- Needed: 200 a year, to hold a radio under a drone's wing root with its cooling fins in the airstream.
- Datum: x outboard from the inner plate's face, y from the radio's middle, z up from the radio's mounting face.
- Two upright plywood plates, with faces at x 0 and x 98.5. The outer one has a window from y -22 to y 54, which starts 9 mm up.
- Radio: centred at x 50. Its case is 44 × 52 mm and reaches 15 mm up; its flange is 60 × 58 mm and lies under z 0. Four 2.2 mm tapping screws on 52 × 44 mm.
- The belly's 0.9 mm shell lies just over z 0. The radio goes in from below, through an opening in it.
- A thin rib crosses at x 65, 30 mm up between y -32 and y 32. Beyond that it comes down to the shell.
- Load: 90 g at 12 g, about 11 N. The radio gives off 6 W, mostly through its fins.

With only 11 N to carry, the shape matters more than the strength. The bracket must span 98.5 mm between two plates, and also reach down through the shell to give the radio a flat seat. Printed PA12 does both in one piece without a tool.

The upper part is an open frame, 98.35 × 61 mm and 14 mm tall. Its 2 mm end walls are glued to the plates, and its 2.5 mm rails span between them. The outer plate's window leaves about 380 of the end wall's 854 mm² to glue, which is ample: 11 N over it is 0.03 N/mm². It starts 4.5 mm over the seat, which keeps it above the shell.

A pad of 62 × 60 mm hangs from the rails and passes through the shell. It is 8 mm deep, so the tapping screws have a full length of 1.7 mm pilot hole. Its opening leaves 0.3 mm round the radio's case. The frame stays well under the rib, and 1.5 mm clear of it at each end of the notch.

The part in OpenSCAD (millimetres):

```openscad
// Radio bracket, drawn in the aircraft's frame: the brief's datum lies at x 70, y 4, z -30.5.

$fn = 96;

PLY = 3;
SLOT = PLY + 0.15;
LONGERON_X = 68.5;
SIDE_RIB_X = 170;
RADIO_X = 120;
BRACKET_Y = 4;
BRACKET_SEAT = -30.5;
BRACKET_RAIL_Z = [-26, -12];
RADIO_PAD = [62, 60];
PAD_CORNER = 3;
RADIO = [44, 52, 15];
RADIO_HOLES = [52, 44];
BOSS_L = 8;

pilot = 1.7;

module grid(across, along) {
    for (i = [-1, 1], j = [-1, 1])
        translate([i * across / 2, j * along / 2])
            children();
}

module rounded_rectangle(size, r) {
    offset(r = r)
        square([size[0] - 2 * r, size[1] - 2 * r], center = true);
}

module rail() {
    bottom = BRACKET_RAIL_Z[0];
    top = BRACKET_RAIL_Z[1];
    length = SIDE_RIB_X - LONGERON_X - SLOT;

    translate([(LONGERON_X + SIDE_RIB_X) / 2, BRACKET_Y, bottom])
        linear_extrude(height = top - bottom)
            difference() {
                square([length, RADIO_PAD[1] + 1], center = true);
                square([length - 4, RADIO_PAD[1] - 4], center = true);
            }
}

module radio_seat() {
    translate([RADIO_X, BRACKET_Y, BRACKET_SEAT])
        linear_extrude(height = BOSS_L)
            difference() {
                rounded_rectangle(RADIO_PAD, PAD_CORNER);
                square([RADIO[0] + 0.6, RADIO[1] + 0.6], center = true);
                grid(RADIO_HOLES[0], RADIO_HOLES[1])
                    circle(d = pilot);
            }
}

union() {
    rail();
    radio_seat();
}
```
